Please design the complete 1.5 mL sample tube, vessel and captive snap cap together as a single part. We need 20 million a year.

Take the top face of the rack or rotor as datum. The tube hangs there in a hole of 11.0 to 11.6 mm. Rim to tip must be 39 to 40.6 mm. The well narrows over the last 18 mm at 17.5° included. Tubes sit 13.5 mm apart along a row, with 22 mm between rows. Shut, nothing may stand more than 5 mm above the datum.

Full of water, it sees 28,000 x g in a rotor that backs its sides. It is frozen to -90 °C, heated shut to 95 °C and autoclaved open at 121 °C. A gloved thumb closes it with up to 50 N and opens it with up to 30 N. A 0.8 mm needle must pierce the shut cap on the tube's axis with under 10 N.

Because the cap is captive and part of the vessel, one material has to hinge, seal and survive 121 °C. Medical polypropylene does, and injection moulding forms it all in one shot.

- **Vessel:** a 10.8 mm collar enters the 11.0 mm hole, and a 13.2 mm flange rests on the edge, leaving 0.3 mm to the next tube when both hang centred. The wall is 0.8 mm in the barrel and grows to 1.2 mm at the tip, where spin pressure is highest.
- **Seal:** a 9.4 mm bead on a hollow plug passes a 9.1 mm throat and stays squeezed in a 9.2 mm groove. Closing is estimated at 40 N, but up to 54 N at the tightest sizes, so it needs testing.
- **Hinge:** a 0.35 mm web bends to a 1.03 mm radius, at 17% skin strain.
- **Cap:** it stands 2.7 mm above the datum. A 0.3 mm membrane, 2 mm across, lets the needle through.

Heated shut above 80 °C, the tube needs a separate lock clip. Frozen, it must thaw before the cap is worked, as polypropylene turns brittle below about 0 °C and the hinge could crack.

The part in build123d (millimetres):

```python
"""Tube, as moulded: cap open and flat, plug up. Z = 0 is the tip; the rack's or rotor's top face is at UNDER, z = 38.3."""

from math import cos, pi, radians, sin, tan
from build123d import *

HEIGHT = 39.5
FLANGE_D, FLANGE_T, FLANGE_EDGE = 13.2, 1.2, 0.2
COLLAR_D, COLLAR_DEPTH, COLLAR_BLEND = 10.8, 3.4, 0.05  # the collar backs the whole groove
CONE_L, CONE_ANGLE, TIP_R, DRAFT = 18, 17.5, 2.8, 0.5
WALL, CONE_WALL, FOOT_WALL, TIP_WALL = 0.8, 0.9, 1.0, 1.2
LEAD_D, LEAD_DEPTH = 10.4, 1.0  # the mouth's lead-in centres the plug
MOUTH_D = 9.4  # at the lead-in's foot, where the bead begins to wedge
SEAL_DEPTH = 2.8
BEAD_D, BEAD_LAND, BEAD_RAMP = 9.4, 0.2, 0.75
PINCH = 0.3
SQUEEZE = 0.2
GROOVE_LAND, GROOVE_RAMP = 0.4, 0.35
CAP_W = FLANGE_D  # shut tubes clear each other at the row's pitch of 13.5
CAP_H, PLATE_T, PLATE_EDGE, CAP_DRAFT = 1.5, 1.0, 0.3, 2
HEEL_REACH, HEEL_FROM, HEEL_W = 7.1, 5.7, 2
CHEEK, CHEEK_R = 3.5, 7
LIP_REACH, LIP_W, LIP_R = 9.7, 6, 4
RIM_REACH, RIM_NOSE_W, RIM_NOSE_R = 8.5, 5.5, 1.5
RIM_T, RIB_T, RIB_ROOT, RIB_CORNER = 0.6, 0.8, 0.2, 0.4
RIB_PITCH, CROSS_AT = 4, 4.6  # the nose's two ribs, and the cross rib that ties them to the plug
PLUG_D, PLUG_L, PLUG_END, PLUG_EDGE = 9.05, 4, 0.35, 0.15
PLUG_WALL, ROOT_W = 0.6, 0.25  # the wall, and its flare into the plate
DISH_D, SPOT_D = 5, 2
SPOT_T = 0.3  # piercing membrane
STRAP_W, HINGE_REACH, WEB_BLEND = 3.8, 10.5, 1.5
WEB_T = 0.35  # living hinge
LOOP_R = FLANGE_T - WEB_T / 2  # shut, the web is a half circle with its centre in the plane of the mouth
WEB_L = pi * LOOP_R
MAIN_ML, HALF_ML = (0.1, 0.5, 1.0, 1.5), (0.25, 0.75, 1.25)
TICK_H, TICK_RISE = 0.55, 0.04
TICK_INNER, TICK_OUTER = 36, 68  # degrees to each side of the front
PATCH_FROM, PATCH_TO, PATCH_RISE, PATCH_ARC = 22, 34, 0.02, 80  # on the back
HALF_CONE = radians(CONE_ANGLE / 2)
TAPER, CAP_TAPER = tan(radians(DRAFT)), tan(radians(CAP_DRAFT))
GROOVE_R, THROAT_R = (BEAD_D - SQUEEZE) / 2, (BEAD_D - PINCH) / 2
PLATE_Z = PLATE_T - CAP_H
PLUG_Z = PLATE_Z + PLUG_L
END_R = BEAD_D / 2 - PLUG_WALL + (PLUG_Z - SEAL_DEPTH) * CAP_TAPER  # the plug's bore at its open end
UNDER = HEIGHT - FLANGE_T  # underside of flange and web, and the mould's parting
CAP_X = -2 * HINGE_REACH


def skin(z):
    """Outside radius of cone or barrel at height z."""
    return TIP_R / cos(HALF_CONE) + (min(z, CONE_L) - TIP_R) * tan(HALF_CONE) + max(z - CONE_L, 0) * TAPER


def wall(z, depth=0):
    """The point of the wall's section at height z, so deep under the skin."""
    return skin(z) - depth, z


def room():
    """The inside of the vessel: round floor, cone, barrel, locking groove, throat and lead-in."""
    floor_r = (skin(TIP_WALL) - FOOT_WALL) * cos(HALF_CONE) / (1 - sin(HALF_CONE))
    shoulder = CONE_L + (CONE_WALL - WALL) / tan(HALF_CONE)
    low, high = HEIGHT - SEAL_DEPTH - GROOVE_LAND / 2, HEIGHT - SEAL_DEPTH + GROOVE_LAND / 2
    with BuildPart() as part:
        with BuildSketch(Plane.XZ):
            with BuildLine():
                floor = CenterArc((0, TIP_WALL + floor_r), floor_r, -90, 90 - CONE_ANGLE / 2)
                Polyline(floor @ 1, wall(shoulder, WALL), wall(low - GROOVE_RAMP, WALL), (GROOVE_R, low),
                         (GROOVE_R, high), (THROAT_R, high + GROOVE_RAMP), (MOUTH_D / 2, HEIGHT - LEAD_DEPTH),
                         (LEAD_D / 2, HEIGHT), (0, HEIGHT), floor @ 0)
            make_face()
        revolve(axis=Axis.Z)
    return part.part


def level(ml):
    """The height to which so many mL fill the vessel."""
    inside, low, high = room(), TIP_WALL, HEIGHT
    while high - low > 0.01:
        z = (low + high) / 2
        if inside.split(Plane.XY.offset(z), Keep.BOTTOM).volume < 1000 * ml:
            low = z
        else:
            high = z
    return round(z, 2)


def vessel():
    """The solid outside of the vessel, with its scale and writing patch."""
    collar = HEIGHT - COLLAR_DEPTH
    marks = [(PATCH_FROM, PATCH_TO, PATCH_RISE, 180 - PATCH_ARC / 2, 180 + PATCH_ARC / 2)]
    for volumes, arcs in ((MAIN_ML, [(-TICK_OUTER, -TICK_INNER), (TICK_INNER, TICK_OUTER)]),
                          (HALF_ML, [(-TICK_INNER, TICK_INNER)])):
        marks += [(z - TICK_H / 2, z + TICK_H / 2, TICK_RISE, *arc) for z in map(level, volumes) for arc in arcs]
    with BuildPart() as part:
        with BuildSketch(Plane.XZ) as section:
            with BuildLine():
                tip = CenterArc((0, TIP_R), TIP_R, -90, 90 - CONE_ANGLE / 2)
                Polyline(tip @ 1, wall(CONE_L), wall(collar - COLLAR_BLEND),
                         (COLLAR_D / 2 - (UNDER - collar) * TAPER, collar), (COLLAR_D / 2, UNDER),
                         (FLANGE_D / 2, UNDER), (FLANGE_D / 2 - FLANGE_T * TAPER, HEIGHT), (0, HEIGHT), tip @ 0)
            make_face()
            under, top = section.vertices().group_by(Axis.Y)[-2:]
            fillet([under.sort_by(Axis.X)[0], top.sort_by(Axis.X)[-1]], FLANGE_EDGE)
        revolve(axis=Axis.Z)
        # Marks in relief, with sloping flanks: they leave the wall whole
        for low, high, rise, start, end in marks:
            with BuildSketch(Plane.XZ.rotated((0, 0, start - 90))):
                Polygon(wall(low - rise, rise), wall(low + rise, -rise),
                        wall(high - rise, -rise), wall(high + rise, rise), align=None)
            revolve(axis=Axis.Z, revolution_arc=end - start)
    return part.part


def cap_outline(reach, nose_w, nose_r):
    """Round at the strap, narrowing to a blunt nose at the thumb."""
    r = CAP_W / 2
    with BuildSketch() as outline:
        with BuildLine():
            heel = CenterArc((HEEL_REACH - r, 0), r, -90, 180)
            Polyline(heel @ 1, (-CHEEK, r), (-reach, nose_w / 2), (-reach, -nose_w / 2), (-CHEEK, -r), heel @ 0)
        make_face()
        fillet(outline.vertices().group_by(Axis.X)[1], CHEEK_R)
        fillet(outline.vertices().group_by(Axis.X)[0], nose_r)
    return outline.sketch


def drafted(outline, z, height, angle=CAP_DRAFT):
    """A block or pocket on the outline, from level z, that narrows by its draft angle."""
    with BuildPart() as part:
        extrude(Pos(Z=z) * outline, amount=abs(height), dir=(0, 0, height))
        draft(part.faces().filter_by(Plane.XY, reverse=True), Plane((0, 0, z), z_dir=(0, 0, height)), angle)
    return part.part


def cap():
    """The cap, plug up."""
    plate, rim = cap_outline(LIP_REACH, LIP_W, LIP_R), cap_outline(RIM_REACH, RIM_NOSE_W, RIM_NOSE_R)
    low, high = SEAL_DEPTH - BEAD_LAND / 2, SEAL_DEPTH + BEAD_LAND / 2
    neck = low - BEAD_RAMP
    neck_r = PLUG_D / 2 - neck * TAPER
    root_r = neck_r - PLUG_WALL - (neck - PLATE_Z) * TAPER
    with BuildPart() as part:
        # Plate with its rounded thumb lip, and the rim on it
        add(drafted(plate, -CAP_H, PLATE_T))
        fillet(part.edges().group_by(Axis.Z)[-1], PLATE_EDGE)
        add(drafted(rim, -CAP_H, CAP_H))
        fillet(part.edges().group_by(Axis.Z)[0], PLATE_EDGE)
        # Pockets leave rim, heel and cross rib to land on the flange, and two ribs that bear the thumb
        land = part.faces().sort_by(Axis.Z)[-1]
        with BuildSketch(mode=Mode.PRIVATE) as pockets:
            add(land)
            offset(amount=-RIM_T)
            Circle(PLUG_D / 2, mode=Mode.SUBTRACT)
            with Locations((-CROSS_AT, 0)):
                Rectangle(RIB_T, CAP_W, mode=Mode.SUBTRACT)
                with GridLocations(0, RIB_PITCH, 1, 2):
                    Rectangle(RIM_REACH, RIB_T, align=(Align.MAX, Align.CENTER), mode=Mode.SUBTRACT)
            with Locations((HEEL_FROM, 0)):
                Rectangle(HEEL_REACH, HEEL_W, align=(Align.MIN, Align.CENTER), mode=Mode.SUBTRACT)
            offset(amount=-RIB_CORNER)
            offset(amount=RIB_CORNER)
        add([drafted(pocket, 0, PLATE_Z) for pocket in pockets.faces()], mode=Mode.SUBTRACT)
        fillet(part.faces(Select.LAST).group_by(Axis.Z)[0].edges(), RIB_ROOT)
        # Hollow plug: its bore follows the bead, so that the wall stays even and springy
        with BuildSketch():
            Circle((PLUG_D - PLUG_WALL) / 2)
        extrude(amount=PLATE_Z, mode=Mode.SUBTRACT)
        with BuildSketch(Plane.XZ) as plug:
            Polygon((root_r - ROOT_W, PLATE_Z), (neck_r, PLATE_Z), (PLUG_D / 2, 0), (neck_r, neck),
                    (BEAD_D / 2, low), (BEAD_D / 2, high), (END_R + PLUG_END, PLUG_Z), (END_R, PLUG_Z),
                    (BEAD_D / 2 - PLUG_WALL, low), (neck_r - PLUG_WALL, neck), (root_r, PLATE_Z + ROOT_W), align=None)
            fillet(plug.vertices().group_by(Axis.Y)[-1], PLUG_EDGE)
        revolve(axis=Axis.Z)
        # Dish down to the piercing spot
        with Locations((0, 0, SPOT_T - CAP_H)):
            Cone(SPOT_D / 2, DISH_D / 2, PLATE_T - SPOT_T, align=(Align.CENTER, Align.CENTER, Align.MIN),
                 mode=Mode.SUBTRACT)
    return part.part


def strap():
    """Two arms that taper from flange and cap to the living hinge."""
    web = [(-HINGE_REACH + WEB_L / 2, UNDER + WEB_T), (-HINGE_REACH - WEB_L / 2, UNDER + WEB_T)]
    tube_end, cap_end = WALL - FLANGE_D / 2, CAP_X + HEEL_REACH - RIM_T
    rim_x, crown = cap_end + RIM_T / 2, HEIGHT - CAP_H
    with BuildPart() as part:
        with BuildSketch(Plane.XZ) as section:
            Polygon((tube_end, HEIGHT), (-FLANGE_D / 2, HEIGHT), *web, (rim_x, HEIGHT), (cap_end, HEIGHT),
                    (cap_end - PLATE_EDGE, crown), (rim_x, crown), (web[1][0], UNDER), (tube_end, UNDER), align=None)
            fillet(section.vertices().group_by(Axis.Y)[-2], WEB_BLEND)
        extrude(amount=STRAP_W, both=True)
        # Its sides lean in both ways from the parting
        with BuildSketch(Plane.YZ):
            side = STRAP_W / 2 - CAP_H * CAP_TAPER
            Polygon((0, UNDER - CAP_H), (side, UNDER - CAP_H), (STRAP_W / 2, UNDER), (side, UNDER + CAP_H),
                    (0, UNDER + CAP_H), align=None)
            mirror(about=Plane.YZ)
        extrude(amount=CAP_X, mode=Mode.INTERSECT)
    return part.part


with BuildPart() as tube:
    add(vessel())
    add(room(), mode=Mode.SUBTRACT)
    add(strap())
    with Locations((CAP_X, 0, HEIGHT)):
        add(cap())

result = tube.part
```
